Design the bearer that holds up the deck of a wire cooling rack between its two long sides. There are three in each rack, so 150,000 a year.

The long sides are round stainless wire of 5 mm, with parallel axes 395 mm apart. Measure from midway between them. On top of the bearer lie 29 deck wires of 2 mm at 13 mm pitch, out to ±182 mm. They also rest on the frame, so the bearer's top must be level with the top of the 5 mm wire. Below that top there is 18 mm of room, down to the table.

The middle bearer gets the worst of it: 29 N over its central 240 mm, from a heavy cake, at up to 250 °C. It must spring back afterwards. The rack is washed daily with strong detergent and touches food, so rust or flaking is out.

Treated as a beam with free ends, the bearer sees a moment of 29/4 x (390 - 120) = about 1,960 N·mm. In 4 mm round wire that is about 310 MPa; in 3 mm wire it would be about 740 MPa. I take 4 mm stainless 304, bright drawn to 500 MPa or more (an estimated 350 MPa at 250 °C), since annealed wire would stay bent. It needs no coating.

The rod is straight, cut from coil and resistance T welded to the long sides, with no filler or bracket. It is cut 1 mm long at each end, and the weld upsets that metal into a collar. The collar widens from 4 to 6.5 mm over the last 2 mm before the frame's inner face, then closes round the 5 mm wire.

The rod's axis lies 0.5 mm above the frame's to bring the tops level, so each collar slopes down by that much to meet the frame wire squarely.

The part in FreeCAD (millimetres):

```python
"""Cross rod. The rod as welded: both ends are upset round the frame wire.

The rod lies along Y, with Z up. The origin is the middle of its axis,
0.5 mm above the point midway between the axes of the long sides.
"""

import FreeCAD as App
import Part
from FreeCAD import Vector

WIDTH = 400
FRAME_D = 5
ROD_D = 4
COLLAR_L = 2
COLLAR_W = 6.5  # where the collar meets the frame
COLLAR_RUNOUT = 11  # its width, carried on to the frame's centre line
HALF_Y = (WIDTH - FRAME_D) / 2
ROD_SPAN = WIDTH - 2 * FRAME_D
ROD_RISE = (FRAME_D - ROD_D) / 2  # the tops of rods and frame are level


def make_rod_blank(length):
    return Part.makeCylinder(
        ROD_D / 2, length, Vector(0, -length / 2, 0), Vector(0, 1, 0)
    )


neck = ROD_SPAN / 2 - COLLAR_L
# every section starts at its +X end, so that the loft does not twist
circle = Part.makeCircle(ROD_D / 2).rotated(Vector(0, 0, 0), Vector(1, 0, 0), 90)
sections = [Part.Wire([circle.translated(Vector(0, -neck, 0))])]
for y, width in ((ROD_SPAN / 2, COLLAR_W), (HALF_Y, COLLAR_RUNOUT)):
    center = Vector(0, -y, -ROD_RISE)
    ellipse = Part.Ellipse(
        center + Vector(width / 2, 0, 0), center + Vector(0, 0, ROD_D / 2), center
    )
    sections.append(Part.Wire([ellipse.toShape()]))
frame_wire = Part.makeCylinder(
    FRAME_D / 2,
    2 * COLLAR_RUNOUT,
    Vector(-COLLAR_RUNOUT, -HALF_Y, -ROD_RISE),
    Vector(1, 0, 0),
)
collar = Part.makeLoft(sections, True, False, False, 8).cut(frame_wire)
other_collar = collar.mirror(Vector(0, 0, 0), Vector(0, 1, 0))
rod = make_rod_blank(2 * neck).fuse([collar, other_collar]).removeSplitter()

result = rod
Part.show(result)
```
